One side of a drive block takes the gearbox; the other side is left with an open bearing bore that needs closing against dust.

From the block's outer face inward: a recess 52 mm in diameter and 1.5 mm deep, then a bore of 47.02 mm, 4 mm long before a circlip groove, with a 0.5 mm chamfer at its mouth and 3.5 mm plain. The drive hub turns inside and ends 7 mm below the outer face. Nothing may stand out of the block, since customers mount things against it. There are no threads on this side for the purpose. A fitter should be able to take the closure out with a small screwdriver and push it back by hand. No load, no washdown, 300 a year.

With no threads and no load, an O-ring can both seal the cap and hold it. The cap is turned from black acetal, which pushes in by hand and doesn't scratch the bore.

The head is 50 mm in diameter and 1.5 mm thick, flush in its recess. The 1 mm gap around it lets a screwdriver blade in to lift it. The plug is 46.9 mm in diameter and 3.9 mm long, so it ends just before the circlip groove and 1.6 mm clear of the hub.

The groove for a 44 × 1.5 O-ring is 2 mm wide with a 44.6 mm floor. That leaves 1.21 mm for a 1.5 mm cord, a squeeze of 19 %. A 0.5 mm chamfer leads the plug in. The bore's own chamfer, 48 mm wide at the mouth, leads in the O-ring, which is about 47.6 mm across before it is squeezed.

CAD program (build123d, mm):

```python
"""Bore cap. Its O-ring holds it in the bore. z = 0 is the outer face."""

from build123d import *

LEAD_IN = 0.5
RECESS_DEEP = 1.5
CAP_HEAD, CAP_PLUG, CAP_PLUG_L = 50, 46.9, 3.9  # a blade goes in beside the head and lifts it
GLAND_D = 44.6
GLAND_W = 2
GLAND_AT = 1.9
ON = (Align.CENTER, Align.CENTER, Align.MIN)

with BuildPart() as cap:
    Cylinder(CAP_HEAD / 2, RECESS_DEEP, align=ON)
    chamfer(cap.edges().group_by(Axis.Z)[-1], LEAD_IN)
    Cylinder(CAP_PLUG / 2, RECESS_DEEP + CAP_PLUG_L, align=ON)
    chamfer(cap.edges().group_by(Axis.Z)[-1], LEAD_IN)
    with BuildSketch(Plane.XY.offset(RECESS_DEEP + GLAND_AT)):
        Circle(CAP_HEAD / 2)
        Circle(GLAND_D / 2, mode=Mode.SUBTRACT)
    extrude(amount=GLAND_W / 2, both=True, mode=Mode.SUBTRACT)

result = cap.part
```
